Please design the rear half of the skirt that covers a guide robot from base to waist. It is also the service door to battery and electronics. Heights are from the floor, x runs rearwards from the seam with the front half.

- The styled surface is given: half-width 237 mm at 200 mm height and 179 mm at 500 mm. It runs from 3 mm above the base ring's top, at 131 mm, to 925 mm, under the waist cover.
- On each side, steel tabs with M4 threads lie 7 mm inside that surface at x = 30, z = 270 and x = 15, z = 714 mm. The welded frame may be 2 mm out.
- A side panel covers the seam. Its pegs need 14 mm rubber grommets at x = 26, z = 340 and x = 20, z = 640 mm.
- A 60 mm fan blows out at z = 350 mm. A 16 mm push button sits at z = 850 mm.

Visitors' knees will knock it. 1,000 a year.

This is a shell about 790 mm high and 506 mm wide at the hem. At 1,000 a year, an injection mould and press of that size are hard to justify, so I thermoform it in ABS to a nominal 3 mm, then trim and drill it.

It opens towards the seam and leaves the tool rearwards. Flats for screws and grommets are sunk 4 mm into the surface, so heads and washers stay under the side panel. With the 3 mm wall, that puts the inside exactly on the tabs. Each flat is 24 mm high, has sloping flanks and runs out at the seam, so it does not lock in the tool.

The four screw holes are 8 mm for M4 screws, which gives the 2 mm of play each way; large washers cover them. Four 14 mm holes take the grommets.

Thirty-seven 6 mm holes let the fan's air out through about 1,050 mm². The button's hole is 16.2 mm. The seam edge stops 0.3 mm short of the middle.

The model, in FreeCAD:

```python
"""Skirt rear."""

import math

import FreeCAD as App
import Part
from FreeCAD import Vector

BODY = [
    (100, -261, 0, 262, 0, 262, 0, 0), (200, -237, 0, 236, 0, 237, 0, 0), (300, -216, 0, 208, 0, 215, 0, 0),
    (400, -198, 0, 181, 0, 196, 0, 0), (500, -181, -1, 154, 0, 179, 0, 0.03), (600, -165, -2.5, 128, 0, 162, 0, 0.1),
    (700, -153, -5.5, 106, 0, 145, 0, 0.24), (800, -144, -11.5, 83, 0, 125, 0, 0.44), (880, -136, -16, 58, 0, 104, 0, 0.6),
    (935, -130, -16, 40, 0, 89, 0, 0.66), (985, -129, -20, 40, 0, 88, 1, 0.66), (1035, -138, -18, 70, 0, 108, 4, 0.6),
    (1095, -140, -14, 108, 0, 128, 6, 0.52), (1150, -128, -4, 130, 0, 134, 6, 0.46), (1190, -110, 2, 122, 0, 121, 6, 0.43),
    (1222, -92, 0, 101, 0, 96, 6, 0.42)]
BIG_WALL = 3  # formed shells, torso, collar and screen
BASE_PROFILE = [(264, 31), (262.5, 60), (253.5, 131)]  # radius, height
BASE_TOP = BASE_PROFILE[-1][1]
SKIRT_LOW, SKIRT_TOP, SKIRT_GAP = BASE_TOP + 3, 925, 0.3
SKIRT_SCREWS = [(30, 270), (15, 714)]  # distance from the seam and height
SKIRT_HOLE = 8
LAND_DEEP, LAND_HIGH, LAND_LONG, LAND_RAMP, LAND_DRAFT = 4, 24, 120, 25, 2  # flats formed into the skirt for screws and grommets
PEGS = [(26, 340), (20, 640)]
PEG_HOLE = 14
GRILLE_STEP = 9
RELEASE_Z, BUTTON_HOLE = 850, 16.2  # brake release behind
VENT_Z, VENT_RINGS, VENT_HOLE = 350, 3, 6
SIDES = (-1, 1)  # left, right
SKIRT_SPAN = (100, 1035)


def sin(degrees):
    return math.sin(math.radians(degrees))


def cos(degrees):
    return math.cos(math.radians(degrees))


def tan(degrees):
    return math.tan(math.radians(degrees))


def row_at(rows, s):
    """The row at station s, on smooth curves through the given rows."""
    k = min(max(sum(r[0] <= s for r in rows) - 1, 0), len(rows) - 2)

    def rate(i):
        a, b = rows[max(i - 1, 0)], rows[min(i + 1, len(rows) - 1)]
        return [(v - u) / (b[0] - a[0]) for u, v in zip(a, b)]

    h = rows[k + 1][0] - rows[k][0]
    t = (s - rows[k][0]) / h
    return [(1 + 2 * t) * (1 - t) ** 2 * a + t * (1 - t) ** 2 * h * p + t * t * (3 - 2 * t) * b + t * t * (t - 1) * h * q
            for a, b, p, q in zip(rows[k], rows[k + 1], rate(k), rate(k + 1))]


def spot(s, turn):
    """The point of the body's skin at station s, so many degrees round from its high edge."""
    _, low, widest, high, centre, half, full, lean = row_at(BODY, s)
    size = 1 + full / 100 * sin(2 * turn) ** 2
    c = size * cos(turn)
    u = widest + (high - low) / 2 * c + ((high + low) / 2 - widest) * c * c
    return Vector(u, centre + half * size * sin(turn), s + lean * u)


def section(s, grow, arc):
    """A flat outline of the skin, grown square to its surface. The arc is closed by its chord."""
    count = round((arc[1] - arc[0]) / 15)
    turns = [arc[0] + (arc[1] - arc[0]) * k / count for k in range(count + 1)]
    axis = Vector(-row_at(BODY, s)[7], 0, 1).normalize()
    points = []
    for t in turns:
        n = (spot(s, t + 0.5) - spot(s, t - 0.5)).cross(spot(s + 0.002, t) - spot(s - 0.002, t)).normalize()
        flat = n - axis * n.dot(axis)
        points.append(spot(s, t) + flat * (grow / flat.dot(flat)))
    curve = Part.BSplineCurve()
    curve.interpolate(Points=points, Parameters=[float(k) for k in range(count + 1)])
    return Part.Wire([curve.toShape(), Part.makeLine(points[-1], points[0])])


def skirt_hull(grow):
    """The rear of the body's skin as a solid, reaching past the seam."""
    margin = 15 - grow
    stations = [r[0] for r in BODY if SKIRT_SPAN[0] <= r[0] <= SKIRT_SPAN[1]]
    while len(stations) < 15:
        stations = sorted(stations + [(a + b) / 2 for a, b in zip(stations, stations[1:])])
    return Part.makeLoft([section(s, grow, (-90 - margin, 90 + margin)) for s in stations], True, False, False, 8)


SKIN = skirt_hull(0)
SKIN_FACE = max(SKIN.Faces, key=lambda f: f.Area)


def on_skirt(start, way):
    """Where a line from inside leaves the skirt, and the outward normal there."""
    start, way = Vector(*start), Vector(*way)
    inside = Part.makeLine(start, start + way * 400).common(SKIN)
    point = max((v.Point for v in inside.Vertexes), key=lambda p: p.dot(way))
    return point, SKIN_FACE.normalAt(*SKIN_FACE.Surface.parameter(point))


def skirt_screws():
    """The seats of the skirt's screws on their lands, with the outward normals."""
    found = [on_skirt((x, 0, z), (0, side, 0)) for x, z in SKIRT_SCREWS for side in SIDES]
    return [(point - normal * LAND_DEEP, normal) for point, normal in found]


def peg_seats():
    """The seats of the panels' grommets, on lands that are square to the pegs but for their draft."""
    return [(on_skirt((x, 0, z), (0, side, 0))[0] - Vector(0, side * LAND_DEEP, 0), Vector(sin(LAND_DRAFT), side * cos(LAND_DRAFT), 0))
            for side in SIDES for x, z in PEGS]


def post(at, way, d, length):
    """A round bar from a point."""
    return Part.makeCylinder(d / 2, length, at, way)


def circle_of(centre, pcd, count, first=90):
    return [(centre[0] + pcd / 2 * cos(first + 360 * k / count), centre[1] + pcd / 2 * sin(first + 360 * k / count)) for k in range(count)]


def rosette(z, rings):
    """Holes in rings round a centre hole, as (y, z)."""
    return [(0, z)] + [p for k in range(1, rings + 1) for p in circle_of((0, z), 2 * k * GRILLE_STEP, 6 * k)]


def skirt_holes():
    """Drilled holes of the skirt half, as (point outside, way in, diameter, depth)."""
    holes = [(point + normal, -normal, PEG_HOLE, 10) for point, normal in peg_seats()]
    holes += [(point + normal, -normal, SKIRT_HOLE, 8) for point, normal in skirt_screws()]
    point, normal = on_skirt((0, 0, RELEASE_Z), (1, 0, 0))
    out = Vector(normal.x, 0, normal.z).normalize()
    holes.append((point + out * 2, -out, BUTTON_HOLE, 11))
    x = on_skirt((0, 0, VENT_Z), (1, 0, 0))[0].x + 10
    return holes + [(Vector(x, y, z), Vector(-1, 0, 0), VENT_HOLE, 26) for y, z in rosette(VENT_Z, VENT_RINGS)]


def skirt_form(inward):
    """Half of the skirt as a solid, with its lands sunk in."""
    half, rise = LAND_HIGH / 2 + inward * tan(LAND_RAMP / 2), 4 * LAND_DEEP
    mouth = half + rise / tan(LAND_RAMP)
    lands = []
    for point, normal in skirt_screws() + peg_seats():
        along = normal.cross(Vector(0, 0, 1)).normalize()
        up = along.cross(normal)
        origin = point - normal * inward - along * (LAND_LONG / 2)
        corners = [origin + normal * u + up * v for u, v in [(0, -half), (rise, -mouth), (rise, mouth), (0, half), (0, -half)]]
        lands.append(Part.Face(Part.makePolygon(corners)).extrude(along * LAND_LONG))
    return skirt_hull(-inward).cut(lands)


half = skirt_form(0).common(Part.makeBox(300, 600, SKIRT_TOP - SKIRT_LOW, Vector(SKIRT_GAP, -300, SKIRT_LOW)))
half = half.cut(skirt_form(BIG_WALL))
half = half.cut([post(*hole) for hole in skirt_holes()])

result = half
Part.show(result)
```
